- Little finger of a toy robot hand: three segments that curl towards the palm when an inner strap is drawn in.
- Datum: knuckle line y = 0, hand's parting plane z = 0, palm side +z; x = 0 is the finger's middle.
- Root: a steel pin, 2.5 diameter, along x at z = -3. The hand's notch is 11.9 wide, begins at y = -4.6 and has its floor at z = -5.6.
- The palm's edge allows about 50° at the root.
- Strap: 6 wide, 0.6 thick, palm side at z = 1.5. Its end eye, 1.5 thick with a 2.2 hole, must be held at y = 53.5.
- 16 mm of strap should give about 160° of curl in all.
- Length beyond the knuckle at most 70. The next finger's centre is 15.5 away.
- Loads: 97 N in the strap, 70 N pull on the tip.
- One per toy, 200,000 a year.

Three segments with loose pins would be five pieces. In PP they mould as one, joined by two webs at y = 25.5 and 43. Each web is 8.5 mm wide, 1.5 mm long and 0.38 mm thick, thinning to 0.29 mm at its edges. V-shaped notches shut at 58°; the webs' skin then strains by 13%. Flexing them once while warm orients the PP.

The root turns on the pin, in an ear of 2.5 mm radius, up to 51°.

A tapered hollow runs from the root to the tip. Its palm side guides the strap 4.2 mm from the webs, and at each notch it is rounded to 8 mm so that the strap isn't creased. A 2 x 6 screw crosses the eye and cuts its thread in the walls on both sides.

Weak spot: 97 N on this finger alone gives 97/2.85 = 34 MPa in the webs, PP's yield. The 70 N pull gives 25 MPa.

The part in FreeCAD (millimetres):

```python
"""Little finger."""

import FreeCAD as App
import Part
from FreeCAD import Vector
from math import hypot, radians, sqrt, tan

PLAY = 0.2
FINGER_W = 11.5
FINGER_H = 11
FINGER_R = 2.4
FINGER_DRAFT = 0.5
FINGERS = {"Little": (25.5, 43, 53.5, 62), "Ring": (29, 50, 62, 72.5),
           "Middle": (30.5, 54, 65.5, 76), "Index": (27.5, 47.5, 58.5, 69)}  # the two webs, the screw and the end
KNUCKLE_RANGE, WEB_RANGE = 51, 58  # until the first segment meets the palm, and the notches shut
WEB_W, WEB_L = 8.5, 1.5
PIVOT_Z, WEB_T, WEB_R = -3, 0.38, 0.4
PIN_D = 2.5
EAR_R = 2.5
PIN_SEAT = 4.4
SADDLE_R, SADDLE_L, SADDLE_RISE = 8, 2.6, 0.9  # where a strap slides into a segment
ROOM_W, ROOM_H, TIP_END = 6.5, 3.5, 2  # the hollow, at the screw
TIP_SCREW_D, TIP_RECESS_D = 2, 4.8
TIP_SCREW_L, TIP_PILOT_D, TIP_SEAT, TIP_BOSS_W = 6, 1.4, 3, 4
STRAP_W = 6
STRAP_Z = 1.5
EYE_T = 1.5
GAP_DEPTH, GAP_DRAFT = FINGER_W / 2 + PLAY, 0.6  # gaps widen from the middle to the sides
GAP_FLARE = GAP_DEPTH * tan(radians(GAP_DRAFT))


def prism(points, way):
    """A polygon, extruded along a vector."""
    return Part.Face(Part.makePolygon(points + points[:1])).extrude(way)


def ceiling(finger, y):
    """Height of the hollow's palm side, on which the strap slides."""
    return STRAP_Z + (FINGERS[finger][2] - y) * tan(radians(FINGER_DRAFT))


def finger_room(finger, start):
    """The tapered hollow that runs through all three segments, round a ramp that bears the strap's eye and its screw."""
    *_, screw, end = FINGERS[finger]
    crest = STRAP_Z - EYE_T - PLAY
    side = -TIP_BOSS_W / 2
    ramp = prism(
        [
            Vector(side, screw - STRAP_W, -ROOM_H + 1),
            Vector(side, end, -ROOM_H + 1),
            Vector(side, end, crest + PLAY / 2),
            Vector(side, screw - STRAP_W / 2, crest),
        ],
        Vector(TIP_BOSS_W, 0, 0),
    )
    stop = end - TIP_END
    grow, grow2 = ceiling(finger, start) - STRAP_Z, ceiling(finger, stop) - STRAP_Z
    x, x2 = ROOM_W / 2 + grow, ROOM_W / 2 + grow2
    low, low2 = STRAP_Z - ROOM_H - grow, STRAP_Z - ROOM_H - grow2
    room = Part.makeWedge(-x, start, low, low2, -x2, x, stop, STRAP_Z + grow, STRAP_Z + grow2, x2)
    return room.cut(ramp)


def bank(p, q):
    """Drafted material below the line through two points of the side view."""
    dy, dz = q[0] - p[0], q[1] - p[1]
    y, z = p[0] - 2 * dy, p[1] - 2 * dz
    drop = GAP_FLARE * hypot(dy, dz) / abs(dy)
    return prism(
        [
            Vector(0, y, z),
            Vector(GAP_DEPTH, y, z - drop),
            Vector(GAP_DEPTH, y, -3 * FINGER_H),
            Vector(0, y, -3 * FINGER_H),
        ],
        Vector(0, 6 * dy, 6 * dz),
    )


def half_notch(finger, pivot, angle, foot):
    """The gap before a segment's end: from its foot up to the strap's saddle, and to a stop face that leans by angle."""
    way, roof = (1 if angle > 0 else -1), ceiling(finger, pivot)
    lean = tan(radians(angle))
    lip = (pivot + (roof + SADDLE_RISE - PIVOT_Z) * lean, roof + SADDLE_RISE)
    heel = (lip[0] + way * SADDLE_L, roof - PLAY / 2)
    nook = (lip[0], roof - 1.2)

    # the saddle's arc runs through heel and lip
    rise = lip[1] - heel[1]
    chord = hypot(SADDLE_L, rise)
    lift = sqrt(SADDLE_R**2 - (chord / 2) ** 2) / chord
    centre = Vector(
        0,
        (heel[0] + lip[0]) / 2 + way * lift * rise,
        (heel[1] + lip[1]) / 2 + lift * SADDLE_L,
    )
    far = pivot + way * FINGER_W
    beyond_stop = prism(
        [
            Vector(0, pivot, PIVOT_Z),
            Vector(GAP_DEPTH, pivot + way * GAP_FLARE * hypot(1, lean), PIVOT_Z),
            Vector(GAP_DEPTH, far, PIVOT_Z),
            Vector(0, far, PIVOT_Z),
        ],
        Vector(0, (FINGER_H - PIVOT_Z) * lean, FINGER_H - PIVOT_Z),
    )
    saddle = Part.makeCone(SADDLE_R, SADDLE_R - GAP_FLARE, GAP_DEPTH, centre, Vector(1, 0, 0)).common(beyond_stop)

    # the slope from the foot gets steeper at the knuckle's nook, and flatter at a web's
    slope, ramp = bank(foot, nook), bank(nook, heel)
    steeper = (nook[1] - foot[1]) / abs(nook[0] - foot[0]) < (heel[1] - nook[1]) / SADDLE_L
    ground = slope.fuse(ramp) if steeper else slope.common(ramp)

    back = lip[0] + way * 1.8 * SADDLE_L
    block = Part.makeBox(GAP_DEPTH, abs(back - pivot), 2 * FINGER_H, Vector(0, min(pivot, back), -FINGER_H))
    return block.cut(bank((pivot, foot[1]), foot)).cut(ground).cut(saddle)


def tip_screw_hole(finger):
    """Recess of the fingertip screw, and its pilot hole in the walls on both sides of the strap."""
    low = TIP_SEAT - TIP_SCREW_L - 3 * PLAY
    screw = FINGERS[finger][2]
    pilot = Part.makeCylinder(TIP_PILOT_D / 2, TIP_SEAT - low, Vector(0, screw, low))
    recess = Part.makeCone(TIP_SCREW_D, TIP_RECESS_D / 2, FINGER_H / 2 - TIP_SEAT, Vector(0, screw, TIP_SEAT))
    return pilot.fuse(recess)


def groove_outline(x, y, grow):
    """Cross-section of the groove behind a web, with two round corners."""
    half, top = (WEB_L + WEB_R) / 2, PIVOT_Z - WEB_T / 2
    dy, z = half - WEB_R, top - WEB_R  # centres of the corners
    r = WEB_R + grow
    k = r * sqrt(0.5)
    low = -2 * FINGER_H
    return Part.Wire([
        Part.LineSegment(Vector(x, y - dy - r, low), Vector(x, y - dy - r, z)).toShape(),
        Part.Arc(Vector(x, y - dy - r, z), Vector(x, y - dy - k, z + k), Vector(x, y - dy, z + r)).toShape(),
        Part.LineSegment(Vector(x, y - dy, z + r), Vector(x, y + dy, z + r)).toShape(),
        Part.Arc(Vector(x, y + dy, z + r), Vector(x, y + dy + k, z + k), Vector(x, y + dy + r, z)).toShape(),
        Part.LineSegment(Vector(x, y + dy + r, z), Vector(x, y + dy + r, low)).toShape(),
        Part.LineSegment(Vector(x, y + dy + r, low), Vector(x, y - dy - r, low)).toShape(),
    ])


def finger_gaps(finger):
    """The gaps at knuckle and webs, and the hole for the pin."""
    pivot, side = Vector(0, 0, PIVOT_Z), Vector(1, 0, 0)
    ear = Part.makeCone(EAR_R, EAR_R - GAP_FLARE, GAP_DEPTH, pivot, side)
    pin_r = (PIN_D + PLAY) / 2
    pin = Part.makeCone(pin_r, pin_r + GAP_FLARE, GAP_DEPTH, pivot, side)
    front = Part.makeBox(GAP_DEPTH, FINGER_H, 2 * FINGER_H, Vector(0, -FINGER_H, -FINGER_H))
    gaps = (
        front.cut(ear)  # round the ears of the knuckle
        .fuse(half_notch(finger, 0, KNUCKLE_RANGE, (WEB_L / 2, PIVOT_Z + EAR_R)))
        .fuse(pin)
    )
    for y in FINGERS[finger][:2]:
        for way in (-1, 1):
            gaps = gaps.fuse(half_notch(finger, y, way * WEB_RANGE / 2, (y + way * WEB_L / 2, PIVOT_Z + WEB_T / 2)))
        # groove behind the web
        groove = Part.makeLoft([groove_outline(0, y, 0), groove_outline(GAP_DEPTH, y, GAP_FLARE)], True, True)
        gaps = gaps.fuse(groove)
    gaps = gaps.removeSplitter()
    return gaps.fuse(gaps.mirror(Vector(0, 0, 0), side)).removeSplitter()


def section(y):
    """Outline of the finger at y, with slightly arched top and bottom."""
    inset = (y + PIN_SEAT) * tan(radians(FINGER_DRAFT))
    x, z = FINGER_W / 2, FINGER_H / 2 - 0.2
    arch_r = (x**2 + 0.2**2) / (2 * 0.2)
    arch_z = z + 0.2 - arch_r

    # centre of a rounded corner, and the direction in which it meets the arch
    cx = x - FINGER_R
    rise = sqrt((arch_r - FINGER_R) ** 2 - cx**2)
    cz = arch_z + rise
    ux, uz = cx / (arch_r - FINGER_R), rise / (arch_r - FINGER_R)

    r = FINGER_R - inset
    k = r / hypot(1 + ux, uz)
    wall, top = x - inset, z + 0.2 - inset
    mx, mz = cx + k * (1 + ux), cz + k * uz
    tx, tz = cx + r * ux, cz + r * uz
    edges = []
    for s in (1, -1):
        edges += [
            Part.LineSegment(Vector(s * wall, y, -s * cz), Vector(s * wall, y, s * cz)).toShape(),
            Part.Arc(Vector(s * wall, y, s * cz), Vector(s * mx, y, s * mz), Vector(s * tx, y, s * tz)).toShape(),
            Part.Arc(Vector(s * tx, y, s * tz), Vector(0, y, s * top), Vector(-s * tx, y, s * tz)).toShape(),
            Part.Arc(Vector(-s * tx, y, s * tz), Vector(-s * mx, y, s * mz), Vector(-s * wall, y, s * cz)).toShape(),
        ]
    return Part.Wire(edges)


finger = "Little"

*webs, _, end = FINGERS[finger]
web_ends = []  # round ends of the webs
r = WEB_L / 2 + WEB_R
for y in webs:
    for side in (-1, 1):
        x = side * (WEB_W + FINGER_W) / 2
        web_ends += [
            Part.makeCylinder(r, FINGER_H, Vector(side * (WEB_W / 2 + r), y, -FINGER_H)),
            Part.makeBox(FINGER_W - 2 * r, 2 * r, FINGER_H, Vector(x - FINGER_W / 2 + r, y - r, -FINGER_H)),
        ]

body = Part.makeLoft([section(-PIN_SEAT), section(end)], True, True)
tip = max(body.Faces, key=lambda face: face.CenterOfMass.y)
result = (
    body.makeFillet(FINGER_R - 0.8, tip.Edges)
    .cut(finger_gaps(finger))
    .cut(web_ends[0].multiFuse(web_ends[1:]))
    .cut(finger_room(finger, -2 * EAR_R))
    .cut(tip_screw_hole(finger))
    .removeSplitter()
)
Part.show(result)
```
